This is the part of a rotary table's underside that stays on the machine when the rest is opened for service. Datum: table axis and outer underside.

The column's face is 85 in front. M6 screws, 40 either side and 10.5 up, clamp the sheet between column and frame, with a 5 mm pin between them. The frame's flat underside is 2 up. It reaches back to 70 in front of the axis, and from 60 to 72 either side on to 36 in front; there it has M4 threads for countersunk screws, 66 either side, 62 in front. Side walls are 206 apart inside.

A cable tube stands on the axis: 31 across below, with a 56 mm flange above the sheet and three M4 countersunk screws on a 44 circle, the first straight back. The M4 threads in frame and flange are countersunk to 5.6 mm at the mouth, as the screws' heads reach 0.5 mm through a 2 mm sheet. A shaft turns 2 mm above the tube, and someone may push the tube up with 50 N. The sensor (from 44 to the left) and motor (from 45 behind) must come out downward. 300 a year, dry.

The panel has to hold the tube in the middle of the underside, yet leave room for motor and sensor to drop out. So it is a front strip, 33 mm deep, with a tongue 68 mm wide that ends in a 34 mm radius round the axis. That covers the tube's flange and stays 10 mm clear of the sensor.

I use 2 mm DC01, laser cut and bent, with a 24 mm lip. As a cantilever 70 mm long, the tongue bends about 50 x 70³ / (3 x 210,000 x 45) = 0.6 mm under 50 N, well short of the 2 mm to the shaft. The corners at its root are rounded to 5 mm.

The finish is zinc with black passivation, because the lip is clamped under the M6 screws, where paint would creep. Their holes are 7 mm, the pin's 6.5 mm and the tube's 31.4 mm. The five M4 holes are countersunk to keep the underside flat.

The part in FreeCAD (millimetres):

```python
"""Bottom panel. Stays on the machine, with the cable tube."""

import math
import FreeCAD as App
import Part
from FreeCAD import Vector

CLEARANCE = {3: 3.4, 4: 4.5, 5: 5.5}
BOX_W, BOX_L, BOX_H = 210, 224, 101
FRONT_Y = -85
REAR_Y = FRONT_Y + BOX_L
SHEET, BEND_R = 2, 1
BEND_OUT = BEND_R + SHEET
PANEL_W, LIP = 203, 24
MOUNT_PITCH, MOUNT_ROWS = 40, 80
MOUNT_EDGE = (BOX_H - MOUNT_ROWS) / 2
MOUNT_HOLE = 7
MOUNT_PIN_HOLE = 6.5
LIP_SCREW_X = 70
SINK_D, SINK_HOLE = 8.96, 6.3  # countersink for ISO 10642 M4, with a land left in the sheet
BLOCK_W = 144
CHEEK_W = 12
CHEEK_X = (BLOCK_W - CHEEK_W) / 2
CHEEK_Y, CHEEK_PITCH = -52, 20
CHEEK_DOWELS = [(side * CHEEK_X, CHEEK_Y) for side in (-1, 1)]
CHEEK_SCREWS = [(x, y + way * CHEEK_PITCH / 2) for x, y in CHEEK_DOWELS for way in (-1, 1)]
SEAM_Y = CHEEK_Y
SEAM_CORNER = 5
TONGUE_R = 34
BOTTOM_SCREWS = [(x, y) for x, y in CHEEK_SCREWS if y < SEAM_Y]
TUBE_D = 31
TUBE_CIRCLE = 44
TUBE_SCREWS = 3
TUBE_HOLE = TUBE_D + 0.4
REARWARD = Vector(0, 1, 0)
FORWARD = Vector(0, -1, 0)


def polar(diameter, angle):
    return diameter / 2 * math.cos(math.radians(angle)), diameter / 2 * math.sin(math.radians(angle))


def ring_of(diameter, count, start=0):
    return [polar(diameter, start + k * 360 / count) for k in range(count)]


TUBE_SPOTS = ring_of(TUBE_CIRCLE, TUBE_SCREWS, 90)


def bent_box(length, z, radius):
    """A box as wide as the panel, with its two lower bends rounded."""
    box = Part.makeBox(PANEL_W, length, LIP, Vector(-PANEL_W / 2, (FRONT_Y + REAR_Y - length) / 2, z))
    bends = [e for e in box.Edges if abs(e.CenterOfMass.x) < 0.01 and abs(e.CenterOfMass.z - z) < 0.01]
    return box.makeFillet(radius, bends)


def panel_blank():
    """A panel with its outer face on z = 0 and a lip at each end toward +z."""
    panel = bent_box(BOX_L, 0, BEND_OUT).cut(bent_box(BOX_L - 2 * SHEET, SHEET, BEND_R))
    holes = [Part.makeCylinder(MOUNT_HOLE / 2, SHEET, Vector(side * MOUNT_PITCH, FRONT_Y, MOUNT_EDGE), REARWARD) for side in (-1, 1)]
    holes += [Part.makeCylinder(CLEARANCE[4] / 2, SHEET, Vector(side * LIP_SCREW_X, REAR_Y, MOUNT_EDGE), FORWARD) for side in (-1, 1)]
    return panel.cut(holes)


def ahead_of_seam():
    """The part of the underside that stays when the hatch comes off."""
    corner_x, corner_y = TONGUE_R + SEAM_CORNER, SEAM_Y + SEAM_CORNER
    mid = SEAM_CORNER * math.sqrt(0.5)
    outline = Part.makePolygon([
        Vector(-corner_x, SEAM_Y, 0),
        Vector(-BOX_W / 2, SEAM_Y, 0),
        Vector(-BOX_W / 2, SEAM_Y - BOX_L, 0),
        Vector(BOX_W / 2, SEAM_Y - BOX_L, 0),
        Vector(BOX_W / 2, SEAM_Y, 0),
        Vector(corner_x, SEAM_Y, 0),
    ])
    tongue = [
        Part.Arc(Vector(corner_x, SEAM_Y, 0), Vector(corner_x - mid, corner_y - mid, 0), Vector(TONGUE_R, corner_y, 0)),
        Part.LineSegment(Vector(TONGUE_R, corner_y, 0), Vector(TONGUE_R, 0, 0)),
        Part.Arc(Vector(TONGUE_R, 0, 0), Vector(0, TONGUE_R, 0), Vector(-TONGUE_R, 0, 0)),
        Part.LineSegment(Vector(-TONGUE_R, 0, 0), Vector(-TONGUE_R, corner_y, 0)),
        Part.Arc(Vector(-TONGUE_R, corner_y, 0), Vector(-corner_x + mid, corner_y - mid, 0), Vector(-corner_x, SEAM_Y, 0)),
    ]
    return Part.Face(Part.Wire(outline.Edges + [g.toShape() for g in tongue]))


panel = panel_blank().common(ahead_of_seam().extrude(Vector(0, 0, LIP)))
holes = [
    Part.makeCylinder(MOUNT_PIN_HOLE / 2, SHEET, Vector(0, FRONT_Y, MOUNT_EDGE), REARWARD),
    Part.makeCylinder(TUBE_HOLE / 2, SHEET),
]
for x, y in BOTTOM_SCREWS + TUBE_SPOTS:
    hole = Part.makeCylinder(SINK_HOLE / 2, SHEET, Vector(x, y, 0))
    sink = Part.makeCone(SINK_D / 2, SINK_HOLE / 2, (SINK_D - SINK_HOLE) / 2, Vector(x, y, 0))
    holes.append(hole.fuse(sink))
panel = panel.cut(holes).removeSplitter()

result = panel
Part.show(result)
```
